An upper track roller is held by two 6 mm side plates, one on each face of a hollow steel beam. The beam is 80 mm wide with 4 mm walls. The plates are fixed at three places with M8 × 20 screws, each on a 2.5 mm lock washer, and the screws on the two faces are in line.

Design the piece inside the beam that receives one such pair of screws. It must stay in place when the screws are out, and nothing may stand proud of the beam's faces, or the plates will not seat. Each screw is tightened to about 12 kN. The roller itself adds only a few hundred newtons. There are two rollers on a machine, so we need 1,200 pieces a year.

Long bolts right through a hollow beam would squeeze its walls together. A solid bar, welded in and tapped at both ends, takes the screws' pull itself.

I use 14 mm S235 bar. Round an M8 thread it leaves 3 mm of wall, or 104 mm², which 12 kN loads to 115 MPa. The bar is sawn to 79.6 mm, so each end lies 0.2 mm below the beam's face. That alone is no room for the weld: round square ends, a bead would stand about a millimetre proud and hold the plates off. So each end has a 2 mm × 45° chamfer for the weld to fill, and the weld is then ground flush with the beam's face.

After washer and plate, about 11 mm of the screw is left to engage, nearly one and a half diameters. The full thread is 15 mm deep, so the screw cannot bottom before it clamps. Drilling and tapping wait until the bar is welded in: the chamfer would leave a 6.8 mm tapping hole only 1.6 mm of rim, which the weld would melt, and heat would distort a finished thread.

The model, in FreeCAD:

```python
"""Beam boss."""

import FreeCAD as App
import Part
from FreeCAD import Vector
from math import radians, tan

BEAM_BOSS_D = 14
BEAM_W = 80


def tapped(d, a, way, depth):
    """A blind hole with the drill's point, at the thread's major diameter for depth."""
    core = {6: 5, 8: 6.8, 10: 8.5}[d] / 2
    thread = Part.makeCylinder(d / 2, depth, a, way)
    drilled = Part.makeCylinder(core, 4, a + way * depth, way)
    tip = Part.makeCone(core, 0, core * tan(radians(20)), a + way * (depth + 4), way)
    return thread.multiFuse([drilled, tip]).removeSplitter()


BEAM_BOSS_HALF = BEAM_W / 2 - 0.2
WELD_CHAMFER = 2  # the weld fills it and is ground flush with the beam; then the bar is drilled and tapped
THREAD_DEPTH = {"beam boss": 15, "block": 19, "wheel axle": 19, "idler axle": 22, "half shaft": 23, "pivot pin": 8}

part = Part.makeCylinder(BEAM_BOSS_D / 2, 2 * BEAM_BOSS_HALF, Vector(0, 0, -BEAM_BOSS_HALF))
part = part.makeChamfer(WELD_CHAMFER, [e for e in part.Edges if isinstance(e.Curve, Part.Circle)])
for end in (-1, 1):
    part = part.cut(tapped(8, Vector(0, 0, end * BEAM_BOSS_HALF), Vector(0, 0, -end), THREAD_DEPTH["beam boss"]))

result = part
Part.show(result)
```
